- Upper deck of a quadcopter; it carries a 1 kg battery, 150 x 50 mm, at up to 3 g in flight (30 N) and about 5 g in a hard landing.
- Datum: craft centre, x across, y aft, in mm.
- It rests on eight 6 mm posts with M3 threads at (±32, ±32), (±27.5, -117) and (±17.5, 113).
- At the tail, a plug housing 18.4 wide rises through its level from y = 104.5, then an antenna shelf 21 wide from y = 117.
- At the nose, camera leads rise within x = ±18, ahead of y = -115.
- Accessories use M3 holes at (±12, -73) and (±12, -100), slots 5 x 1.6 at (±12, -86.5), and slots 6 x 1.6 with widened ends at (±40.5, ±32).
- Propellers sweep circles of 127 mm radius about (±166, ±166).
- Outdoors, dry, up to 40 °C. 15,000 a year.

The plate must span its posts under 30 N and leave both ends open. It is a flat profile, so I rout it from 2 mm phenolic laminate in one set-up.

The body is 67 mm wide, with lobes round the middle posts to hold the outer accessory slots. Between them it narrows to about 58 mm. Ten chevron slots, 5.5 mm wide at 16.7 mm pitch, take out weight and leave 5.9 mm ribs between them. The side rails stay whole. At the waist they are 9.8 mm wide each, and 30 N in the middle of the 64 mm span gives about 37 MPa if they carry it alone, and a hard landing about 61 MPa. Phenolic laminate stands roughly 100 MPa.

The tail notch is 23 mm wide, at least 1 mm clear of the antenna shelf on each side. The nose notch lets the camera leads rise. The last chevron leaves at least 6.7 mm of laminate before the tail notch: the centres of its round ends lie 16.5 mm from those of the notch's corners, less their radii of 2.75 and 7 mm. That is wider than the ribs, and the rails beside it carry the load to the rear posts.

The part in build123d (millimetres):

```python
"""Top plate."""

import math
from build123d import *

PLATE_T = 2  # thickness
M3_HOLE = 3.2
CORNERS = [(1, -1), (1, 1), (-1, 1), (-1, -1)]  # front right, rear right, rear left, front left
BODY_HALF = 33.5
NOSE_Y, NOTCH_Y, TAIL_Y = -123, -108, 118.5
WAIST = 28
DECK_OUTLINE = [  # right half from nose to tail: x, y, corner radius
    (19, NOTCH_Y, 6), (23.5, NOSE_Y, 4), (BODY_HALF, NOSE_Y, 6), (BODY_HALF, -46, 2), (43, -44, 3), (47, -31.5, 5), (WAIST, 0, 5),
    (47, 31.5, 5), (43, 44, 3), (BODY_HALF, 46, 2), (BODY_HALF, 91, 12), (24.5, 115, 6), (11.5, TAIL_Y, 2)]
TAIL_NOTCH = (11.5, 102, 7)
FRONT_POST, MID_POST, REAR_POST = (27.5, -117), 32, (17.5, 113)
CHEVRONS, CHEVRON_PITCH, CHEVRON_Y = 10, 16.7, 97.5
CHEVRON_HALF, CHEVRON_DROP, CHEVRON_W = 16.3, 17.5, 5.5
MOUNT_X, MOUNT_Y, MOUNT_PITCH = 12, -86.5, 27  # accessory holes in the top plate's nose
TAB_X, TAB_L, TAB_W, TAB_RELIEF = 40.5, 6, 1.6, 3.4  # dog-bone slots in the lobes


def four(x, y):
    return [(sx * x, sy * y) for sx, sy in CORNERS]


def pair(x, y):
    return [(x, y), (-x, y)]


POSTS = four(MID_POST, MID_POST) + pair(*FRONT_POST) + pair(*REAR_POST)


def rounded(corners):
    """A face through corners (x, y, radius)."""
    with BuildSketch() as face:
        with BuildLine():
            FilletPolyline([c[:2] for c in corners], radius=[c[2] for c in corners], close=True)
        make_face()
    return face.sketch if face.sketch.face().normal_at().Z > 0 else Sketch([-face.sketch.face()])


def mirrored(half):
    return half + [(-x, y, r) for x, y, r in reversed(half)]


def chevron():
    slope = math.atan2(CHEVRON_DROP, CHEVRON_HALF)
    with BuildSketch() as slot:
        for side in (1, -1):
            with Locations((side * CHEVRON_HALF / 2, -CHEVRON_DROP / 2)):
                SlotCenterToCenter(math.hypot(CHEVRON_HALF, CHEVRON_DROP), CHEVRON_W, rotation=side * math.degrees(slope))
        fillet(slot.vertices().filter_by_position(Axis.X, -0.1, 0.1).sort_by(Axis.Y)[-1], 1)
    return slot.sketch


def dog_bone():
    with BuildSketch() as slot:
        Rectangle(TAB_W, TAB_L - TAB_W)
        with GridLocations(0, TAB_L - TAB_W, 1, 2):
            SlotOverall(TAB_RELIEF, TAB_W)
    return slot.sketch


outline, vee, bone = rounded(mirrored(DECK_OUTLINE + [TAIL_NOTCH])), chevron(), dog_bone()
with BuildPart() as plate:
    with BuildSketch():
        add(outline)
        with Locations([(0, CHEVRON_Y - k * CHEVRON_PITCH) for k in range(CHEVRONS)]):
            add(vee, mode=Mode.SUBTRACT)
        with Locations(four(TAB_X, MID_POST)):
            add(bone, mode=Mode.SUBTRACT)
        with Locations(pair(MOUNT_X, MOUNT_Y)):
            SlotOverall(TAB_L - 1, TAB_W, rotation=90, mode=Mode.SUBTRACT)
            with GridLocations(0, MOUNT_PITCH, 1, 2):
                Circle(M3_HOLE / 2, mode=Mode.SUBTRACT)
        with Locations(POSTS):
            Circle(M3_HOLE / 2, mode=Mode.SUBTRACT)
    extrude(amount=PLATE_T)

result = plate.part
```
